**Job.** This bar runs across the front of a patrol robot and backs the rubber safety edge that senses contact.

**Neighbours, measured from the bar's middle**
- Safety edge: 556 mm long, 25 mm high, with a flat self-adhesive back. It needs a firm, flat backing at least 18 mm high along its whole length.
- End plates: 1.5 mm thick, one on each end of the bar, under the edge's ends.
- Two steel tube arms, 20 mm outside and 16 mm inside, meet the bar's back at 163 mm left and right, at mid-height.
- The edge's lead leaves its back 163 mm to the left, at mid-height. It runs in an 8 mm bush and on into the arm.

**Load.** The robot can push with 420 N before its tyres slip. Take that at one end of the bar, straight back.

**Surroundings.** Outdoors, in rain and grit. 150 a year.

The edge needs a flat backing, and the arms are steel, so I saw the bar from 25 x 15 x 1.5 mm rectangular tube in S235. Between its rounded corners 21 mm are flat. It welds straight to the arms and needs no folding. Bare S235 rusts in the rain, so the bumper is painted after welding, before the edge is stuck on. Its length is 553 mm, which the two end plates bring to the edge's 556.

The lead's hole is the only machining: 8 mm, drilled through both walls 163 mm to the left, so that the lead passes directly into the arm.

That hole also lies where the bar bends most. 420 N at the end, 113 mm outside the arm's centre, gives 48 N m. The section there, less the hole in both walls, has a modulus of about 350 mm3, so the stress is near 140 MPa against a yield of 235.

CAD program (CadQuery, mm):

```python
"""Bumper bar. The origin is the middle of its back face; +x is the robot's left, -y its front, z up."""

import cadquery as cq

ARM_X = 163
BAR = (553, 15, 25)
BAR_WALL = 1.5
LEAD_BUSH = (8, 5)

bore = (
    cq.Workplane("XY", origin=(0, -BAR[1] / 2, 0))
    .box(BAR[0], BAR[1] - 2 * BAR_WALL, BAR[2] - 2 * BAR_WALL)
    .edges("|X")
    .fillet(2 - BAR_WALL)
)
bush_hole = cq.Workplane("XZ").center(ARM_X, 0).circle(LEAD_BUSH[0] / 2).extrude(BAR[1])

bar = (
    cq.Workplane("XY", origin=(0, -BAR[1] / 2, 0))
    .box(*BAR)
    .edges("|X")
    .fillet(2)
    .cut(bore)
    .cut(bush_hole)
)

result = bar
```
